- Fitters zero a robot joint with a probe whose 6 mm feeler must find a notch in the next link. This part holds the probe and leads the feeler straight onto the notch.
- Datum: the face of the casting or ear in which it sits.
- Below the datum: an M12 thread, at least 13 mm deep, with a 7 mm way or open space beyond for the feeler.
- Above: the probe screws on with M16 × 1. At all other times a sealed cap sits there, with 6 mm of the same thread. The cap seals on the end face.
- It is tightened once with a spanner, and must stay put when probe and cap are unscrewed.
- Oil mist and release spray.
- Six per robot, so 2,400 a year.

With 2,400 a year and everything on one axis, this is bar work on a lathe. I use hexagon bar of free-cutting steel 11SMnPb30, 19.05 mm across flats. The bar's own flats serve the spanner, and nothing has to be milled.

The M12 stud is 10 mm long and stays clear of the thread's end. An undercut lets the shoulder seat flat, which keeps the bore square to the casting. Thread lock holds it when the cap comes off.

The hexagon is 7 mm high. Above it stand 8 mm for the M16 × 1 thread, of which an undercut takes 1.6. The cap's 6 mm skirt therefore ends 2 mm above the hexagon, and the flat top face does the sealing.

The 6 mm bore runs right through, so 25 mm of length guide the feeler. At the lower undercut, 9.4 mm across, 1.7 mm of wall remains. That is the thinnest place and limits the tightening torque.

CAD program (CadQuery, mm):

```python
"""Gauge cartridge."""

import math
import cadquery as cq

GAUGE_THREAD = 12
GAUGE_STUD = 10
FEELER = 6

GAUGE_HEX = 19.05
GAUGE_HEX_Z = 7
GAUGE_TOP = 15
PROBE_THREAD = (16, 1)
CHAMFER = 1

# Half section as points (diameter, z), with the thread reliefs
GAUGE = [
    (FEELER, -GAUGE_STUD),
    (GAUGE_THREAD - 2 * CHAMFER, -GAUGE_STUD),
    (GAUGE_THREAD, -GAUGE_STUD + CHAMFER),
    (GAUGE_THREAD, -3.15),
    (9.4, -3.15),
    (9.4, 0),
    (22.2 - 2 * CHAMFER, 0),
    (22.2, CHAMFER),
    (22.2, GAUGE_HEX_Z - CHAMFER),
    (22.2 - 2 * CHAMFER, GAUGE_HEX_Z),
    (14.4, GAUGE_HEX_Z),
    (14.4, GAUGE_HEX_Z + 1.6),
    (PROBE_THREAD[0], GAUGE_HEX_Z + 1.6),
    (PROBE_THREAD[0], GAUGE_TOP - CHAMFER),
    (PROBE_THREAD[0] - 2 * CHAMFER, GAUGE_TOP),
    (FEELER, GAUGE_TOP),
]

hexagon = (
    cq.Workplane("XY", origin=(0, 0, -GAUGE_STUD))
    .polygon(6, 2 * GAUGE_HEX / math.sqrt(3))
    .extrude(GAUGE_STUD + GAUGE_TOP)
)

cartridge = (
    cq.Workplane("XZ")
    .polyline([(d / 2, z) for d, z in GAUGE])
    .close()
    .revolve(360, (0, 0, 0), (0, 1, 0))
    .intersect(hexagon)
)

result = cartridge
```
